- An operator turns a round screen to an angle and must then lock it with two fingers, and free it as quickly.
- Screen ring: 400 mm diameter. Its face stands 6 mm in front of a fixed aluminium bezel, and its back has 0.1 mm of play before it meets that bezel.
- Thread in the bezel: M8, 210 mm from the screen's axis, 12 mm deep, with a plate behind it.
- Clips on the ring turn with it and reach out to 197.5 mm from the axis. They must pass the locked or open clamp.
- Outside, the hood's wall is 227.5 mm from the axis.
- Finger torque: about 0.3 N m.
- Used many times a day, with oily fingers.
- 200 a year.

A thumb screw whose head laps the ring's edge does this with one part. The head is 24 mm across and so reaches in to 198 mm from the axis: 2 mm over the ring, and 0.5 mm clear of the passing clips. A 20 mm head would only just meet the ring's edge.

The head pinches the ring against the bezel. For each newton of pinch the thread takes 0.8 N mm, and the head, which rubs 11 mm from its axis, takes 0.15 × 11 = 1.7 N mm. So fingers give 300/2.5 = 120 N. A ring forced clockwise drags the head anticlockwise and unscrews it, so only the bezel's face is counted on: it holds 0.15 × 120 × 0.2 = 3.6 N m, or 18 N at the ring's edge. Forced the other way, the ring tightens the clamp. Half a turn backs the head off by 0.6 mm and frees the screen.

The head bears on one side only, which bends the screw. In the 6.1 mm undercut that makes 120 × 11/22.6 = 58 MPa, so it is of steel, a free-cutting grade that turns and knurls well. The undercut lets the threading tool run out. The shank is 16 mm long: 10 mm sits in the bezel, and the tip stops 2 mm short of the plate behind.

Oily fingers would slip on a smooth rim: with a pinch of 50 N and a friction of 0.15 they give 0.15 × 50 × 24 = 180 N mm, not 300. The full torque takes a grip of 300/(50 × 24) = 0.25, which a knurl gives as its edges bite into the skin. So the rim has a straight knurl of 0.8 mm pitch: 94 grooves, 0.3 mm deep and 7 mm long. It is at most 24 mm across the crests so that the clips still pass.

The part in CadQuery (millimetres):

```python
"""Screen clamp, on the screw's own axis: the head's underside, which bears on the ring, is at z = 0, and the shank points down. The thread is not drawn."""

import cadquery as cq

PITCH = {3: 0.5, 4: 0.7, 5: 0.8, 6: 1, 8: 1.25, 10: 1.5}
RELIEF = 2
CLAMP_THREAD, CLAMP_LENGTH = 8, 16
KNURL_GROOVES, KNURL_DEPTH = 94, 0.3  # a pitch of 0.8 on the head


def undercut(thread, pitch, z):
    """The relief of an outside thread, from z upward."""
    return (
        cq.Workplane("XY", origin=(0, 0, z))
        .circle(thread / 2)
        .circle(thread / 2 - 0.75 * pitch)
        .extrude(RELIEF)
    )


def knurl(d, span):
    """The grooves of a straight knurl, between two heights; its crests stay at d."""
    return (
        cq.Workplane("XY", origin=(0, 0, span[0]))
        .polarArray(d / 2, 180 / KNURL_GROOVES, 360, KNURL_GROOVES)
        .polygon(4, 2 * KNURL_DEPTH)
        .extrude(span[1] - span[0])
    )


thread = CLAMP_THREAD
length = CLAMP_LENGTH
head = 24
height = 10

shank = (
    cq.Workplane("XY")
    .circle(thread / 2)
    .extrude(-length)
    .faces("<Z")
    .edges()
    .chamfer(0.7)
    .cut(undercut(thread, PITCH[thread], -RELIEF))
)

part = (
    cq.Workplane("XY")
    .circle(head / 2)
    .extrude(height)
    .faces("<Z")
    .edges()
    .fillet(0.5)
    .faces(">Z")
    .edges()
    .fillet(1.5)
    .union(shank)
    .cut(knurl(head, (1, height - 2)))  # between the rim's rounded edges
)

result = part
```
